Between the motor and the wheel of a toy car, this part makes the first reduction and hands the motion on to the second. Distances are across the gearbox from its inner wall, in mm.

- It turns on a fixed steel pin of 0.8, which is pushed through it from the outer wall. The walls are 6 apart.
- Driver: an acetal pinion of 9 teeth, module 0.3, 20 degrees, profile shift +0.4, from 0.2 to 2.9, with its axis 6.15 to one side.
- Driven: a PA6 wheel of 32 teeth, same module, shift -0.4, from 2.25 to 3.55, with its axis 6.15 to the other side. Its hub, 2.16 across, starts at 0.15.
- Free radius round the pin: 5.28, but 5.07 toward the driven wheel's hub.
- Duty: 6,750 rpm; about 1 mN m at stall, both ways; greased.
- More than 0.1 of play on the pin would part the teeth.
- 200,000 a year.

The two centre distances settle the teeth: 32 to meet the driver and 9 to meet the next wheel. Both sit on one hub, so no joint has to carry the torque between them. I mould the piece in PA6, which runs on a greased steel pin without a bush and pairs well with the acetal driver. The next wheel is PA6 too; like on like wears faster, so that mesh depends on its grease.

The large wheel is 1.3 mm wide and lies from 0.45 to 1.75 mm, inside the driver's length. Its tips reach 4.98 mm from the pin and pass the next wheel's hub with 0.09 mm to spare. Each gear has 0.05 mm of play to a side, so if both lean together at their inner ends, tips and hub can just touch. Under load they stay apart, as the tooth forces push both gears mainly square to the line between their pins. The small one follows directly, up to 3.85 mm, so it covers the next wheel with 0.3 mm to spare on its outer side. Its stall force is 1 / 1.35 = 0.74 N.

The hub is 5.7 mm long, nearly the full gap between the walls. That keeps the gear upright and leaves 0.3 mm of end play. The bore is 0.9 mm, for 0.1 mm of play, and has a cone at the outer end where the pin enters.

The model, in build123d:

```python
"""First gear. z = 0 is the hub's inner end, 0.15 from the gearbox's inner wall, and +z points to the outer wall."""

from math import atan2, cos, degrees, pi, radians, sqrt, tan
from build123d import *

SIDES = (1, -1)  # left, right
DRAFT = 0.6
MODULE, PINION_TEETH, WHEEL_TEETH, SHIFT = 0.3, 9, (32, 32, 36), 0.4
BOX_X = (35, 41)
END_PLAY = 0.15
GEAR_L = BOX_X[1] - BOX_X[0] - 2 * END_PLAY
GEAR_W = 1.3
GEAR_PLANES = (0.3, 2.1, 3.9)
GEAR_BORE = 0.9
UP = (Align.CENTER, Align.CENTER, Align.MIN)


def prism(face, plane, start, end):
    """A flat outline laid on a plane and drawn along its normal."""
    return Solid.extrude(plane.offset(start) * face, plane.z_dir * (end - start))


def post(x, y, z0, z1, d, draft=DRAFT):
    """A round pin of diameter d at z0 that narrows toward z1 (widens, with a negative draft)."""
    return Solid.make_cone(d / 2, d / 2 - abs(z1 - z0) * tan(radians(draft)), abs(z1 - z0), Plane((x, y, z0), x_dir=(0.6, 0.8, 0), z_dir=(0, 0, z1 - z0)))


def teeth(count, shift):
    """An involute gear's outline, 20 degrees, with a tooth on +x; a pinion's tips are cut back."""
    pitch, alpha = MODULE * count / 2, radians(20)
    base, root, tip = pitch * cos(alpha), pitch - MODULE * (1.25 - shift), pitch + MODULE * (shift + (0.85 if shift > 0 else 1))
    involute = lambda r: (t := sqrt(max(r * r / base / base - 1, 0))) - atan2(t, 1)
    half = lambda r: (pi / 2 + 2 * shift * tan(alpha) - 0.05) / count + involute(pitch) - involute(r)
    start, edges = max(base, root), []
    for k in range(count):
        at = lambda r, angle: Vector(r, 0).rotate(Axis.Z, degrees(angle) + 360 * k / count)
        for way in SIDES:
            edges.append(Edge.make_three_point_arc(*(at(r, way * half(r)) for r in (start, (2 * start + tip) / 3, tip))))
            edges.append(Edge.make_line(at(root, way * half(start)), at(start, way * half(start))))
        edges += [Edge.make_line(at(tip, -half(tip)), at(tip, half(tip))), Edge.make_line(at(root, half(start)), at(root, 2 * pi / count - half(start)))]
    face = Face(Wire(edges))
    return face if face.normal_at().Z > 0 else -face


stage = 0

start = GEAR_PLANES[stage]
with BuildPart() as gear:
    Cylinder(1.08, GEAR_L, align=UP)
    add(prism(teeth(WHEEL_TEETH[stage], -SHIFT), Plane.XY, start, start + GEAR_W))
    add(prism(teeth(PINION_TEETH, SHIFT), Plane.XY, start + GEAR_W, GEAR_PLANES[stage + 1] + GEAR_W + 0.3))
    Cylinder(GEAR_BORE / 2, GEAR_L, align=UP, mode=Mode.SUBTRACT)
    add(post(0, 0, GEAR_L, GEAR_L - 0.3, GEAR_BORE + 0.25, 30), mode=Mode.SUBTRACT)

result = gear.part
```
